A small servo needs its lower lid, which closes the case under the circuit board and takes the heads of the screws that hold the whole case together. Take z up from the servo's underside and x toward the lead.

- Case above: rim 41 × 20 at z = 3.5, opening 38.5 × 17.5, with round columns of 2 mm radius about the screws.
- Four 2 mm screws at x ±18, y ±7.5, driven from below. Their heads are 3.5 × 0.8, seat at z = 1, and must not stand below z = 0.
- Board underside at z = 4.1, with solder joints and wires below it. A foam pad 6.5 × 7, 4 thick when free, stands on the lid at x = 7.5 and should be squeezed by a quarter to a third.
- Rubber lead grip at the +x end, centred on z = 3.5: neck 6.6 wide, to be squeezed to 3.4 high, half of it in this part.

It sees dust, oil and vibration. We build 30,000 a year.

The lid is a shallow tray, moulded in PA6-GF30 in a plain two-plate tool parted at the rim.

Its floor is 1.2 mm thick. That leaves 4.1 - 1.2 = 2.9 mm for wires, and squeezes the 4 mm foam by 28%.

Corner reliefs 1 mm deep take the screw heads. Their inner corners have a 2 mm radius about each screw, which clears the 1.75 mm heads by 0.25 mm, and the heads stay 0.2 mm above the foot. Solid plastic under each head carries the clamping force straight into the case's columns.

Lips 0.6 mm high enter the case along both sides and at one end, with 0.05 mm of play. They locate the lid sideways and stop it from shifting away from the lead; toward the lead only the screws do, with 0.1 mm of play a side in their 2.2 mm holes. The lips also hinder dust, though they are no seal. Ribs carry them down to the floor. The lead's end has no lip, only a notch 6.6 wide and 1.7 deep, open upward so that the core can form it.

The part in build123d (millimetres):

```python
"""Bottom cover."""

import math
from build123d import *

CASE_L, CASE_W, CASE_R = 41, 20, 0.9
LOWER_SEAM, DECK = 3.5, 24.5
CASE_TAPER = 0.2
DRAFT = math.degrees(math.atan(CASE_TAPER / (DECK - LOWER_SEAM)))
WALL, INSIDE_R = 1.2, 0.4
BURIED = 0.3
LIP_W, LIP_H, LIP_PLAY, LIP_LEAD = 0.85, 0.6, 0.05, 3  # locating lips; LIP_LEAD is their draft in degrees
SIDE_LIP_L = 30
END_LIP_L = 9
SCREW_X, SCREW_Y, COLUMN_R = 18, 7.5, 1.95
SCREW_HOLE = 2.2
RELIEF, RELIEF_H, RELIEF_R, FOOT_R = 4.5, 1, 2, 0.9
BOTTOM_DRAFT, BOTTOM_EDGE = 2, 0.3
MOUTH_L = 38.5
MOUTH_W = 17.5
NOTCH_W, NOTCH_H = 6.6, 3.4
SCREWS = [(sx * SCREW_X, sy * SCREW_Y) for sx in (-1, 1) for sy in (-1, 1)]


def level(z):
    return Plane.XY.offset(z)


def drafted(sketch, height, angle):
    """A level sketch extruded by height, its walls leaning in by angle (out, if negative)."""
    solids = []
    for face in sketch.faces():
        prism = Solid.extrude(face, (0, 0, height))
        walls = [f for f in prism.faces() if abs(f.normal_at().Z) < 0.5]
        solids.append(prism.draft(walls, Plane((0, 0, face.center().Z), z_dir=(0, 0, math.copysign(1, height))), angle))
    return solids


def case_room(length, width, column_r=COLUMN_R, corner_r=INSIDE_R):
    """The inside of a case part in plan, with a screw column in each corner."""
    with BuildSketch(mode=Mode.PRIVATE) as room:
        Rectangle(length, width)
        with Locations(*[(x + math.copysign(column_r, x), y + math.copysign(column_r, y)) for x, y in SCREWS]):
            RectangleRounded(4 * column_r, 4 * column_r, column_r, mode=Mode.SUBTRACT)
        if corner_r:
            fillet([v for v in room.vertices() if math.isclose(abs(v.X), length / 2) or math.isclose(abs(v.Y), width / 2)], corner_r)
    return room.sketch


def lips(length, width, ends):
    """Locating lips in plan, just inside a mouth of length x width; ends: the ends that have one."""
    with BuildSketch(mode=Mode.PRIVATE) as plan:
        with GridLocations(0, width - 2 * LIP_PLAY - LIP_W, 1, 2):
            Rectangle(SIDE_LIP_L, LIP_W)
        with Locations(*[(end * (length / 2 - LIP_PLAY - LIP_W / 2), 0) for end in ends]):
            Rectangle(LIP_W, END_LIP_L)
    return plan.sketch


with BuildPart() as cover:
    with BuildSketch(level(LOWER_SEAM), mode=Mode.PRIVATE) as plan:
        RectangleRounded(CASE_L, CASE_W, CASE_R)
    add(drafted(plan.sketch, RELIEF_H - LOWER_SEAM, BOTTOM_DRAFT))

    # The foot, with reliefs for the screw heads at its corners
    inset = 2 * (LOWER_SEAM - RELIEF_H) * math.tan(math.radians(BOTTOM_DRAFT))
    with BuildSketch(level(RELIEF_H), mode=Mode.PRIVATE) as plan:
        Rectangle(CASE_L - inset, CASE_W - inset)
        with GridLocations(CASE_L, CASE_W, 2, 2):
            RectangleRounded(2 * RELIEF, 2 * RELIEF, RELIEF_R, mode=Mode.SUBTRACT)
        fillet([v for axis in (Axis.X, Axis.Y) for end in (0, -1) for v in plan.vertices().group_by(axis)[end]], FOOT_R)
    add(drafted(plan.sketch, -RELIEF_H, BOTTOM_DRAFT))
    fillet(cover.edges().group_by(Axis.Z)[0], BOTTOM_EDGE)

    # Tray, lips, screw holes and the lead's notch
    with BuildSketch(level(LOWER_SEAM), mode=Mode.PRIVATE) as plan:
        add(case_room(MOUTH_L, MOUTH_W, COLUMN_R + WALL, 0))
    add(drafted(plan.sketch, WALL - LOWER_SEAM, DRAFT), mode=Mode.SUBTRACT)
    with BuildSketch(level(LOWER_SEAM), mode=Mode.PRIVATE) as plan:
        add(lips(MOUTH_L, MOUTH_W, (-1,)))
    add(drafted(plan.sketch, LIP_H, LIP_LEAD))
    with BuildSketch(level(LOWER_SEAM)):
        Rectangle(SIDE_LIP_L, MOUTH_W + BURIED)
        Rectangle((MOUTH_L + BURIED) / 2, END_LIP_L, align=(Align.MAX, Align.CENTER))
        Rectangle(MOUTH_L - 2 * (LIP_PLAY + LIP_W), MOUTH_W - 2 * (LIP_PLAY + LIP_W), mode=Mode.SUBTRACT)
    extrude(amount=WALL - LOWER_SEAM)
    with Locations(*[(x, y, LOWER_SEAM) for x, y in SCREWS]):
        Hole(SCREW_HOLE / 2)
    with Locations((CASE_L / 2, 0, LOWER_SEAM)):
        Box(4 * WALL, NOTCH_W, NOTCH_H, mode=Mode.SUBTRACT)

result = cover.part
```
